Two battery packs stand upright in a drone's hull, and each needs a catch that a finger can work from the hatch above, with no tool and no loose pieces.

Datum: the catch's pivot, at the level of the pack's top. The pivot is a shoulder screw, 4 mm in diameter with an 8 mm shoulder, on a post of Ø8. A wave spring under its head is 1.1 mm high when free and gives 19 N a mm. The post carries a quarter-ring stop, 2 mm high, that limits the swing to 90°. The pack's near face is 6.2 mm from the pivot; a socket stands 6.5 mm away on the other side. Leads pass 35 mm above the pack.

A 350 g pack pushes up with about 10 N at 3 g. Pack height varies by 1 mm, and the pack stands on a soft cushion. Ten a year.

A quarter-turn button does this with one moving piece. Shut, its arm reaches 16.5 mm from the pivot and covers 10 mm of the pack. Turned by 90°, it is only 4.5 mm wide to each side, so it clears both the pack and the socket.

The arm is 7.3 mm thick. That leaves 0.7 mm under the screw's head for the spring, which is squeezed by 0.4 mm and presses with about 8 N. The button thus stays where it is put, yet turns by finger. A step 2.3 mm high under the pivot end runs over the post's stop. Bevels of 1.5 mm along the lower edges let the arm ride over a pack that stands 1 mm proud and press it down onto its cushion.

A paddle 2.4 mm thick rises to 24 mm, within a finger's reach but below the leads. Nylon powder printing forms arm, step and paddle in one piece.

The part in CadQuery (millimetres):

```python
"""Battery keeper. A turn-button with a paddle that a finger reaches from the hatch. A quarter turn frees the battery, and its bevels ride back over it."""

import cadquery as cq

PRINT_PLAY = 0.4  # a side, where a printed face must pass another piece
KEEPER_L = 12
KEEPER_W = 9
KEEPER_T = 7.3
PADDLE, KEEPER_LUG_H, KEEPER_LEAD = (10.5, 2.4, 24), 2, 1.5
PIVOT_D = 4
POST_D = 8

tip, (long, thick, high) = KEEPER_L + KEEPER_W / 2, PADDLE

keeper = cq.Workplane("XY").center(KEEPER_L / 2, 0).slot2D(KEEPER_L + KEEPER_W, KEEPER_W).extrude(KEEPER_T)

# the post's stop runs in this step
step = cq.Workplane("XY").box(POST_D / 2 + PRINT_PLAY, KEEPER_W, KEEPER_LUG_H + 0.3, centered=(False, True, False))
keeper = (
    keeper.cut(step)
    .faces("<Z")
    .edges()
    .filter(lambda edge: edge.Center().x > POST_D / 2 + 1)
    .chamfer(KEEPER_LEAD)
)

paddle = (
    cq.Workplane("XY")
    .box(long, thick, high - KEEPER_T, centered=(False, True, False))
    .edges("|Y and >Z")
    .fillet(3)
    .translate((tip - 0.5 - long, 0, KEEPER_T))
)
pivot = cq.Workplane("XY").circle(PIVOT_D / 2 + 0.15).extrude(KEEPER_T)

result = keeper.union(paddle).cut(pivot)
```
